This half shell closes the outside of a toy robot's leg and gives the leg its second bearing, outside the pelvis. Measured from the hip axis in the leg's middle plane (y up, z outward), the pelvis has its outer face at z 13.5, the 3 mm hip shaft ends at z 16.5, and a 3 mm ankle pin reaching z 31 carries a foot 26.3 mm wide on this side at y −158.8; the inner half brings screw tubes at y −28, −83 and −116 that end 4 mm past the middle plane. The leg swings 5.7° each way under the pelvis, whose underside lies at y −7 and is open out to z 11.2. Inside the leg a link 4.4 mm thick, centred on the middle plane, runs down 5.2 to 15.4 mm behind the hip axis and must be kept from buckling sideways. The shin armour closes round the leg and sits on a disc of this shell with a 20.2 mm hole at y −83. A child's 20 N sideways at the sole loads the hip bearing with about 103 N. The same piece serves both legs, 120,000 a year.

The bearing decides this part. Placing it outside the pelvis gives the leg a wide stance on its shaft, but every millimetre of thickness there sticks out at the hip.

I settle on a plate 29 mm wide and 3.3 mm thick, running 0.4 mm clear of the pelvis. Its bore is blind, so no steel end shows, and a 12 mm disc leaves 1.1 mm of plastic over it. The lead-in is only 0.3 mm, to save bearing length. The shaft is gripped over 2 mm: 103/(3 × 2) = 17 MPa. If play and tolerances leave 1 mm it doubles, so this spot needs a load test.

The rest is a 2 mm ABS shell, injection moulded and drawn outward. Bosses meet the inner half's screw tubes. At the foot the shell flares to a stiffened ear with a blind hole that keeps the ankle pin from wandering. The outline is symmetric front to back, so it fits either leg.

Two spots are cored, because solid they would be too thick for a 2 mm shell, and would leave sink marks and slow the moulding. The stud over the knee, at y −63, would be about 5 mm thick; a 10 mm round pocket from inside, up to z 15.9, leaves 2 to 2.5 mm under its outer face. The knee's boss would be a solid post almost 6 mm thick for 10 mm beyond its pilot hole. Running that hole on to z 25 would take a core pin 2 mm thick and 22 mm long, which the melt could bend. So a 3 mm pit goes in from the knee's outer face instead, down to z 17. It leaves walls of 1.5 mm and a floor of 2 mm over the pilot hole, and shows as a small hole in the middle of the knee.

CAD program (CadQuery, mm):

```python
"""Leg outer."""

import math
import cadquery as cq

WALL = 2
DRAFT = 0.7
SKIN, MIDDLE, ROOM = 0, -WALL / 2, -WALL
PILOT_D = 2.1
PILOT_L = 12
BOSS_D = 5.5
HIP_Z = 180
ANKLE_Z = 22
LEG_X = 35
CRANK_RISE, CRANK_R = 30, 3
STRIDE = math.degrees(math.atan(CRANK_R / CRANK_RISE))
LEG = (HIP_Z - ANKLE_Z) / math.cos(math.radians(STRIDE))
PELVIS_X = 48.5
THIGH_TOP, KNEE_Y, KNEE_D, KNEE_Z, ANKLE_D, ANKLE_FORK_Z = -9.5, -83, 20, 27, 18, 28.5
LEG_SCREWS = [(0, -28), (0, KNEE_Y), (0, -116)]
SHAFT_D = 3
RUNNING = 0.12
LEAD_IN = 0.6
HIP_SHAFT_L = 103


def rect(x0, y0, x1, y1):
    """An outline is a list of corners (x, y) or (x, y, radius)."""
    return [(x0, y0), (x1, y0), (x1, y1), (x0, y1)]


def flipped(outline):
    return [(-x, *rest) for x, *rest in reversed(outline)]


def both(half):
    """A symmetric outline from its half at +X."""
    return half + flipped(half)


def pair(outline):
    return [outline, flipped(outline)]


def corners(outline, grow=0):
    """The outline moved out by grow: start, apex, end and weight of each corner's arc."""
    if sum(a[0] * b[1] - b[0] * a[1] for a, b in zip(outline, outline[1:] + outline[:1])) < 0:
        outline = outline[::-1]
    spots, found = [cq.Vector(p[0], p[1], 0) for p in outline], []
    for k, spot in enumerate(spots):
        before = (spot - spots[k - 1]).normalized()
        after = (spots[(k + 1) % len(spots)] - spot).normalized()
        turn = math.atan2(before.cross(after).z, before.dot(after))
        outward = (before + after).normalized().cross(cq.Vector(0, 0, 1))
        apex = spot + outward * (grow / math.cos(turn / 2))
        radius = outline[k][2] if len(outline[k]) > 2 else 0
        reach = max(radius + (grow if turn > 0 else -grow), 0.2) * math.tan(abs(turn) / 2) if radius else 0
        found.append((apex - before * reach, apex, apex + after * reach, math.cos(turn / 2)))
    return found


def contour(outline, z=0, grow=0):
    arcs, up, edges = corners(outline, grow), cq.Vector(0, 0, z), []
    for (start, apex, end, weight), (onward, *_) in zip(arcs, arcs[1:] + arcs[:1]):
        if (end - start).Length > 1e-6:
            middle = ((start + end) * 0.5 + apex * weight) * (1 / (1 + weight))
            edges.append(cq.Edge.makeThreePointArc(start + up, middle + up, end + up))
        edges.append(cq.Edge.makeLine(end + up, onward + up))
    return cq.Wire.assembleEdges(edges)


def tiers(outline, levels, grow=0):
    """The outline through levels (z, inset)."""
    wires = [contour(outline, z, grow - inset) for z, inset in levels]
    return cq.Workplane(obj=cq.Solid.makeLoft(wires, True))


def block(outline, z0, z1, grow=0, draft=DRAFT):
    """The outline at z0, drawn to z1; it narrows on the way, or widens if the draft is negative."""
    return tiers(outline, [(z0, 0), (z1, abs(z1 - z0) * math.tan(math.radians(draft)))], grow)


def pin(x, y, d, z0, z1, draft=DRAFT):
    """A round pin of diameter d at z0, drawn to z1."""
    base, height = cq.Plane((x, y, z0), (0.6, 0.8, 0), (0, 0, z1 - z0)), abs(z1 - z0)
    if draft:
        solid = cq.Solid.makeCone(d / 2, d / 2 - height * math.tan(math.radians(draft)), height)
    else:
        solid = cq.Solid.makeCylinder(d / 2, height)
    return cq.Workplane(obj=solid.moved(base.location))


def turned(profile, x=0, y=0):
    """A profile of (radius, z) corners revolved about Z."""
    return (
        cq.Workplane("XZ")
        .polyline(profile)
        .close()
        .revolve(360, (0, 0, 0), (0, 1, 0))
        .rotate((0, 0, 0), (0, 0, 1), 37)
        .translate((x, y, 0))
    )


def trough(rows, grow=0):
    """A faceted half shell's body along Y through rows of (y, half width, height, chamfer)."""
    wires = []
    for y, half, height, bevel in rows:
        a, h, c, lean = half + grow, height + grow, bevel + 0.6 * grow, math.tan(math.radians(1))
        side = [(a, y, 0), (a - lean * (h - c), y, h - c), (a - c, y, h)]
        points = side + [(-px, py, pz) for px, py, pz in reversed(side)]
        wires.append(cq.Wire.makePolygon([cq.Vector(*p) for p in points], close=True))
    return cq.Workplane(obj=cq.Solid.makeLoft(wires, True))


def bosses(places, tip, root=45):
    """Bosses with pilot holes, from their tips up to the wall."""
    return [
        pin(x, y, BOSS_D, tip, root, -0.55).cut(pin(x, y, PILOT_D, tip - 1, tip + PILOT_L, 0.55))
        for x, y in places
    ]


def lead_in(x, y, d, z, into, size=LEAD_IN):
    """A cone at the mouth of a bore, which lies at z and runs the way of into, 1 or -1."""
    return pin(x, y, d + 2 * size + 0.2, z - 0.1 * into, z + (size + 0.3) * into, 45)


HIP_PLATE_Z = 17.2
HIP_PLATE_LEAD_IN = 0.3  # short, because the plate's blind bore is the leg's outer bearing
LEG_END = -134


def leg_body(grow=SKIN):
    """Thigh, knee, and the flare to the ankle's fork."""
    rows = [
        (-LEG - 12, 18, ANKLE_FORK_Z, 7),
        (-131, 18, ANKLE_FORK_Z, 7),
        (-111, 18, 15, 5),
        (-60, 18, 15, 5),
        (-54, 20.5, 13.5, 5),
        (-44, 21, 13.5, 5),
        (-39, 21, HIP_PLATE_Z, 6),
        (42, 21, HIP_PLATE_Z, 6),
    ]
    return trough(rows, grow)


def leg_tools():
    """What is cut away to leave the ankle's ear and, above the thigh, the hip plate."""
    ear = block([(-10.5, -125), (-9, -LEG - 9, 8.9), (9, -LEG - 9, 8.9), (10.5, -125)], 0, 41, 0.3, 0.55)
    plate = block(both([(14.5, -15), (14.5, 11, 6), (8, 18.5, 4)]), 0, 41, draft=0.55)
    return [
        block(rect(-40, -200, 40, LEG_END), 0, 40, draft=-0.55).cut(ear),
        block(rect(-40, THIGH_TOP, 40, 60), 0, 40, draft=-0.55).cut(plate),
    ]


def knee_disc(grow):
    return turned(
        [
            (0, 5),
            (KNEE_D / 2 + grow, 5),
            (KNEE_D / 2 - 0.3 + grow, KNEE_Z - 1.5 + grow / 2),
            (KNEE_D / 2 - 2 + grow, KNEE_Z + grow),
            (0, KNEE_Z + grow),
        ],
        0,
        KNEE_Y,
    )


def leg_blank():
    leg = leg_body().union(knee_disc(SKIN))

    # armour bands
    for y in (-12, -19.6, -27.2, -34.8, -42.4):
        band = tiers(rect(-30, y - 6.4, 30, y), [(0, 0), (13.2, 0.2)])
        leg = leg.union(band.intersect(leg_body(1)))

    # stud over the knee
    leg = leg.union(
        turned([(0, 13.5), (7, 13.5), (6.8, 17.6), (5.6, 18.4), (3, 18.4), (2.6, 17.9), (0, 17.9)], 0, -63)
    )
    leg = leg.union(
        turned([(0, 27), (ANKLE_D / 2 - 0.3, 27), (ANKLE_D / 2 - 0.5, 31), (5.5, 33.2), (0, 33.2)], 0, -LEG)
    )
    # it stiffens the ear
    leg = leg.union(
        tiers(both([(6.5, -LEG), (9.5, -129, 2)]), [(24, 0), (ANKLE_FORK_Z, 0.1), (ANKLE_FORK_Z + 0.9, 2)])
    )

    leg = leg.cut(leg_body(ROOM)).cut(knee_disc(ROOM))
    for tool in leg_tools():
        leg = leg.cut(tool)

    # the walls go on into the pelvis
    for outline in pair(rect(19.1, THIGH_TOP - 1, 20.9, -3)):
        leg = leg.union(block(outline, 0, 8.8))

    return (
        leg.cut(pin(0, -LEG, SHAFT_D + RUNNING, 25, 31.5, 0))
        .cut(turned([(3.2, 26), (6.8, 26), (6.6, 30), (3.3, 30.6)], 0, -LEG))
        .cut(lead_in(0, -LEG, SHAFT_D + RUNNING, ANKLE_FORK_Z - WALL, 1))
    )


def leg_middle():
    return leg_body(MIDDLE).union(knee_disc(MIDDLE))


def link_guides():
    """Ribs that keep the link from buckling sideways; the legs share their halves, so there are some before and behind."""
    return [
        block(outline, LINK_T / 2 + 0.4, 40, draft=-0.55)
        for y in (-16, -66)
        for outline in pair(rect(LINK_SHANK[0] + 1, y - 0.7, 23, y + 0.7))
    ]


LEG_TIP = 3
LINK_SHANK = (5.2, 15.4)
LINK_T = 4.4


def make_leg_outer():
    leg = leg_blank()

    # bosses and ribs that end inside a wall
    middle = leg_middle()
    for shape in bosses(LEG_SCREWS, LEG_TIP) + link_guides():
        leg = leg.union(shape.intersect(middle))

    # coring: the stud from inside, the knee's post from outside
    leg = leg.cut(pin(0, -63, 10, 12, 15.9)).cut(pin(0, KNEE_Y, 3, KNEE_Z + 1, LEG_TIP + PILOT_L + WALL))

    plate = both([(13.6, -5), (13.6, 10.5, 6), (7.6, 17.6, 4)])
    return (
        leg.union(block(plate, PELVIS_X + 0.4 - LEG_X, HIP_PLATE_Z - 1, draft=0))
        .union(pin(0, 0, 12, HIP_PLATE_Z - 1, HIP_PLATE_Z + 0.7, 20))
        .cut(pin(0, 0, SHAFT_D + RUNNING, 10, HIP_SHAFT_L / 2 + 0.3 - LEG_X, 0))
        .cut(lead_in(0, 0, SHAFT_D + RUNNING, PELVIS_X + 0.4 - LEG_X, 1, HIP_PLATE_LEAD_IN))
    )


result = make_leg_outer()
```
